At each end of a hot ceramic tube, 28 outside and 18.5 in the bore, this part centres the tube on an earthed steel bracket, insulates it and keeps it from turning. The bore has two opposite ribs, 4 wide and 2.5 high; the bracket, 2 thick, has a 5.5 hole on the axis for an M5 rod and another 11.5 from the axis, square to the line of the ribs, with a washer of 16 diameter and 0.5 thickness in between. The rod presses the stack with 205 N, a band at 780 V ends 5.5 from the tube's end, creepage must be at least 14, and 4,000 are needed a year.

Steatite insulates at this heat and can be dry pressed to shape, then fired. Pressing rules out threads, so the cap is simply clamped between tube and bracket.

- The disc is 32 mm across and 10 mm thick. With the tube's 5.5 mm, that gives at least 15.5 mm of creepage.
- A spigot of 17.7 mm, 6 mm long, centres the bore with 0.4 mm to spare all round. Its two notches clear the ribs by 0.4 mm, since both parts scatter in firing.
- A 5 mm peg, 3 mm high, spans the washer's 0.5 mm and passes right through the 2 mm bracket.
- The rod has a 5.5 mm hole.
- The outer rims, spigot end and peg tip have 0.8 mm chamfers, which ease assembly and reduce chipping.

The part in FreeCAD (millimetres):

```python
"""Centring cap."""

import FreeCAD as App
import Part
from FreeCAD import Vector

M5_HOLE = 5.5
CORE_BORE = 18.5
RIB_W, RIB_H, RIB_PLAY = 4, 2.5, 0.4  # two ribs along the bore key the core to its caps
CAP_D, CAP_H, SPIGOT_D, SPIGOT_H, CAP_CHAMFER = 32, 10, 17.7, 6, 0.8
PEG_D, PEG_H, PEG_Y = 5, 3, 11.5  # keys each cap to its bracket


def ribs(length, play=0):
    """Returns the core's two ribs, standing on the XY plane."""
    depth, width = 2 * (RIB_H + play), RIB_W + 2 * play
    rib = Part.makeBox(depth, width, length, Vector(CORE_BORE / 2 - depth / 2, -width / 2, 0))
    upright = [e for e in rib.Edges if e.BoundBox.ZLength > length / 2]
    rib = rib.makeFillet(RIB_W / 4 + play, upright)
    return [rib, rib.rotated(Vector(0, 0, 0), Vector(0, 0, 1), 180)]


cap = Part.makeCylinder(CAP_D / 2, CAP_H)
spigot = Part.makeCylinder(SPIGOT_D / 2, SPIGOT_H, Vector(0, 0, -SPIGOT_H))
peg = Part.makeCylinder(PEG_D / 2, PEG_H, Vector(0, PEG_Y, CAP_H))
cap = cap.multiFuse([spigot, peg]).removeSplitter()

# both rims of the cap, the spigot's end and the peg's top
rims = [e for e in cap.Edges if isinstance(e.Curve, Part.Circle)]
cap = cap.makeChamfer(CAP_CHAMFER, [
    e for e in rims
    if abs(e.Curve.Radius - CAP_D / 2) < 1e-4
    or abs(e.Curve.Center.z + SPIGOT_H) < 1e-4
    or abs(e.Curve.Center.z - CAP_H - PEG_H) < 1e-4
])

for rib in ribs(SPIGOT_H, RIB_PLAY):
    cap = cap.cut(rib.translated(Vector(0, 0, -SPIGOT_H)))
cap = cap.cut(Part.makeCylinder(M5_HOLE / 2, SPIGOT_H + CAP_H + 2, Vector(0, 0, -SPIGOT_H - 1)))

result = cap.removeSplitter()
Part.show(result)
```
